This shaft takes torque from a slipping ball clutch to a robot's wheel; the wheel's weight rests elsewhere. Stations in mm from the inner bush's inboard face, outward.

- Bushes: bore 3 from 0 to 4, bore 5 from 14 to 18, their edges chamfered 0.2, with a 0.5 shim before the second. End float 0.2 each way.
- Clutch: six 2.5 balls on radius 5, centres at 6.66, sprung toward the inner end and seated in the shaft at 40 degrees. They sit in a gear of bore 6.04, chamfered 0.3 at both ends, that turns on the shaft; its recess, 13.6 across, ends at 5.8.
- Disc springs of bore 6.2 press the balls; an M6 x 0.5 nut from 10.9 to 12.9 sets them.
- Lip seal for 5 from 18.6 to 20.6; wet beyond it.
- Drive plate from 21.1 to 23.1, its slot 3.95 wide, held by an M2.5 screw and washer.
- Torque 0.66 N m; 230 N endwise in a landing.
- Yearly need: 600.

Balls, bushes and a seal all rub on this part, and its outer end gets wet. That calls for a stainless steel that hardens: 420, turned, hardened to 50 HRC and ground on the journals.

A flange 13.2 mm across and 1.5 thick fits inside the gear's recess. Six drilled holes of 1.6 mm are the ball seats: a 2.5 mm ball rests on the rim at arcsin(1.6 / 2.5) = 40 degrees, so no shaped pocket is needed. The flange's back, at 4.2, also stops the shaft on the inner bush. The root radius there is 0.2, which clears the bush's 0.2 chamfer: one of 0.3 would meet the chamfer's edge about 0.01 mm before the back seats.

Gear and springs slide on from the outer end over a length 6 mm across, threaded at its end for the nut. Its shoulder at 13.3 leaves room for the shim and 0.2 mm of float. The journals are 2.97 and 4.97.

Two flats, 3.8 apart, drive the plate. With the M2.5 hole inside them this is the weakest section in torsion: about 75 MPa at most, as in a tube of 3.8 by 2.5.

The model, in build123d:

```python
"""Wheel shaft. Carries torque only: its flange holds the seats of the clutch balls, and two flats drive the dog.

z = 0 is the shaft's inner end, 0.4 outward of the inner bush's inboard face, and z points outward.
The stations below count from the robot's middle, with that face at 84.
"""

import math
from build123d import *

INNER_BUSH = (6, 3)
OUTER_BUSH = (8, 5)
BUSH_LONG = 4
INNER_BUSH_Y = 84
OUTER_BUSH_Y = 98
JOURNAL_PLAY = 0.03
SHAFT_FLOAT = 0.2
SHIM_THICK = 0.5
SHOULDER_Y = OUTER_BUSH_Y - SHAFT_FLOAT - SHIM_THICK
FLANGE_BACK, FLANGE_D, FLANGE_THICK, CLUTCH_D = INNER_BUSH_Y + BUSH_LONG + SHAFT_FLOAT, 13.2, 1.5, 6  # the shaft under gear and springs
FLANGE_Y = FLANGE_BACK + FLANGE_THICK  # its face with the seats
BALL_COUNT = 6
BALL_R = 5
BALL_SEAT = 1.6
DOG_Y = 105.1
SHAFT_START, SHAFT_END, SHAFT_FLATS, SHAFT_THREAD, SHAFT_TAP = 84.4, 107.2, 3.8, 2.5, 6  # the wheel screw seats on its end


def polar(radius, angle):
    return radius * math.cos(math.radians(angle)), radius * math.sin(math.radians(angle))


BALLS = [polar(BALL_R, k * 360 / BALL_COUNT) for k in range(BALL_COUNT)]


def half_section(points, rounds=None, start=0):
    """A turned piece's half section in the XZ plane, from (radius, station) points; rounds: {point: radius}."""
    with BuildSketch() as section:
        with BuildLine():
            Polyline(*[(r, z - start) for r, z in points], close=True)
        make_face()
        for (r, z), radius in (rounds or {}).items():
            fillet(section.vertices().sort_by_distance((r, z - start, 0))[0], radius)
    return Plane.XZ * section.sketch


def holes(plane, places, diameter, depth):
    """Cuts plain holes into the part in hand, along the plane's normal."""
    with BuildSketch() as circles:
        with Locations(*places):
            Circle(diameter / 2)
    extrude(plane * circles.sketch, amount=depth, dir=plane.z_dir, mode=Mode.SUBTRACT)


SHAFT_R, SMALL_R, CLUTCH_R, FLATS_Y = (OUTER_BUSH[1] - JOURNAL_PLAY) / 2, (INNER_BUSH[1] - JOURNAL_PLAY) / 2, CLUTCH_D / 2, DOG_Y - 0.1
SHAFT_INBOARD = [(SMALL_R - 0.3, SHAFT_START), (SMALL_R, SHAFT_START + 0.3), (SMALL_R, FLANGE_BACK), (FLANGE_D / 2, FLANGE_BACK)]
SHAFT_OUTBOARD = [(FLANGE_D / 2, FLANGE_Y), (CLUTCH_R, FLANGE_Y), (CLUTCH_R, SHOULDER_Y - 0.2), (CLUTCH_R - 0.2, SHOULDER_Y), (SHAFT_R, SHOULDER_Y), (SHAFT_R, SHAFT_END - 0.6), (SHAFT_R - 0.3, SHAFT_END)]
SHAFT_ROOT, BACK_ROOT = 0.3, 0.2  # the root behind the flange clears the inner bush's 0.2 chamfer

with BuildPart() as shaft:
    revolve(half_section([(0, SHAFT_START), *SHAFT_INBOARD, *SHAFT_OUTBOARD, (0, SHAFT_END)], {(CLUTCH_R, FLANGE_Y): SHAFT_ROOT, (SMALL_R, FLANGE_BACK): BACK_ROOT}, SHAFT_START), axis=Axis.Z)
    with BuildSketch(Plane.XY.offset(FLATS_Y - SHAFT_START)):
        Circle(CLUTCH_D)
        Rectangle(SHAFT_FLATS, 2 * CLUTCH_D, mode=Mode.SUBTRACT)
    extrude(amount=SHAFT_END - FLATS_Y, mode=Mode.SUBTRACT)
    holes(Plane.XY.offset(FLANGE_Y - SHAFT_START), BALLS, BALL_SEAT, -FLANGE_THICK)
    holes(Plane.XY.offset(SHAFT_END - SHAFT_START), [(0, 0)], SHAFT_THREAD, -SHAFT_TAP)

result = shaft.part
```
